The tops of our tripod's three legs need a finial that looks hand-forged and closes the tube against rain. That is 9,000 pieces a year.

Datum is the tube's top end. The tube is 20 mm square outside with a 17 mm bore, and the finial is fixed to it for good. A pivot bolt crosses the bore 37 mm below the datum, so nothing may reach that far down. Lugs on either side of the tube end 27 mm below the datum. The side toward the tripod's centre belongs to a chain and pulley, so the ornament should turn outward.

It carries no working load, only handling and knocks. It stands in the weather and is finished in black with the leg.

A real forging gives the look, and 9,000 a year justify a die. Mild steel bar is drawn out hot, flattened at its end to nearly the fishtail's width, bent to the curl, then struck lying flat, so the die parts in the plane of the curl. The curl's faces have 5 degrees of draft and its back slopes 7 degrees; the sides of the shank and collar have 10.

The bar leaves the tube 14 mm thick, rises 55 mm, and curls outward in four arcs of shrinking radius, reaching 65 mm from the tube's axis. On the way it spreads to a fishtail 32 mm wide. The ribs on its back are steps that fall from the middle to the edges, so none is undercut, and the edges still have 4 mm of metal to fill.

The 16 mm shank is loose in the bore and reaches 16 mm down, clear of the bolt. A short cone above it centres the piece in the tube's mouth, and a 20 mm collar meets the tube for welding. Its draft narrows it to 16.5 mm at its two flat faces, so the weld must run all round and fill the corners to keep the rain out.

CAD program (CadQuery, mm):

```python
"""Scroll. Parted at z = 0. Its collar sits on the tube; it leaves along y, curls outward and spreads into a ribbed fishtail."""

from math import cos, pi, radians, sin, tan
import cadquery as cq

TUBE = 20
TUBE_WALL = 1.5
SHANK, SHANK_L = 16, 14  # loose inside the tubes; a cone under the collar seats and centres it in the tube's mouth
DRAFT, BACK_DRAFT = 5, 7  # on the curl's faces, twice DRAFT on the sides of shank and collar: a smith flattens the fishtail and then curls it, here the bent bar is finished in a die
SCROLL_STEM, SCROLL_ARCS = 4, [(50, 48), (32, 42), (22, 90), (15, 130)]  # straight root; radii and angles of the curl
SCROLL_COLLAR = (8, 12)  # where its collar runs out in the stem: distance from the tube, side of the square
SCROLL_THICK = (14, 9, 0.15, 0.95)  # at the root, at the tip, and the shares of the length between which it changes
SCROLL_WIDE, SCROLL_RIB = (14, 32, 0.3, 1), (0.1, 0.8, 0.25, 0.6)
SCROLL_RIBS = [(0, 0), (0.2, 0), (0.25, 1), (0.6, 1), (0.65, 2), (1, 2)]  # across the back; they step down from the middle
COLLAR_ROWS = [(1, TUBE), (3, TUBE), (7, 9)]  # distance from the tube, side of the square; SCROLL_COLLAR takes the last row's place
SHANK_ROWS = [(-SHANK_L - 2, SHANK / 3), (-SHANK_L, SHANK - 1), (-0.5, SHANK), (0, TUBE - 2 * TUBE_WALL), *COLLAR_ROWS]


def eased(share, first, last, start, end):
    return first + (last - first) * sin(pi / 2 * min(max((share - start) / (end - start), 0), 1)) ** 2


slope, crown = tan(radians(DRAFT)), tan(radians(BACK_DRAFT))
spine = cq.Workplane("XY").lineTo(0, SCROLL_STEM)
turned = 0  # clockwise from y
for radius, angle in SCROLL_ARCS:
    chord, toward = 2 * radius * sin(radians(angle / 2)), radians(turned + angle / 2)
    spine = spine.tangentArcPoint((chord * sin(toward), chord * cos(toward)), relative=True)
    turned += angle
path = spine.wire().val()

sections = []
for share in (k / 48 for k in range(49)):
    thick, wide, rib = (eased(share, *law) for law in (SCROLL_THICK, SCROLL_WIDE, SCROLL_RIB))
    ahead = path.tangentAt(share)
    plane = cq.Plane(
        origin=path.positionAt(share),
        xDir=cq.Vector(0, 0, 1).cross(ahead),
        normal=ahead + cq.Vector(0, 0, slope * share),
    )
    back = [(thick / 2 - crown * f * wide / 2 - steps * rib, f * wide / 2) for f, steps in SCROLL_RIBS]
    outline = [*back, (slope * wide / 2 - thick / 2, wide / 2), (-thick / 2, 0)]
    sections.append(cq.Workplane(plane).polyline(outline).close().val())
curl = cq.Solid.makeLoft(sections)

rows = []
for distance, side in SHANK_ROWS[:-1] + [SCROLL_COLLAR]:
    top = side / 2 - side / 2 * tan(radians(2 * DRAFT))
    rows.append(
        cq.Workplane("XZ", origin=(0, distance, 0))
        .polyline([(-side / 2, 0), (side / 2, 0), (top, side / 2), (-top, side / 2)])
        .close()
        .val()
    )
shank = cq.Solid.makeLoft(rows, True)

result = cq.Workplane(obj=curl).union(cq.Workplane(obj=shank)).mirror("XY", union=True)
```
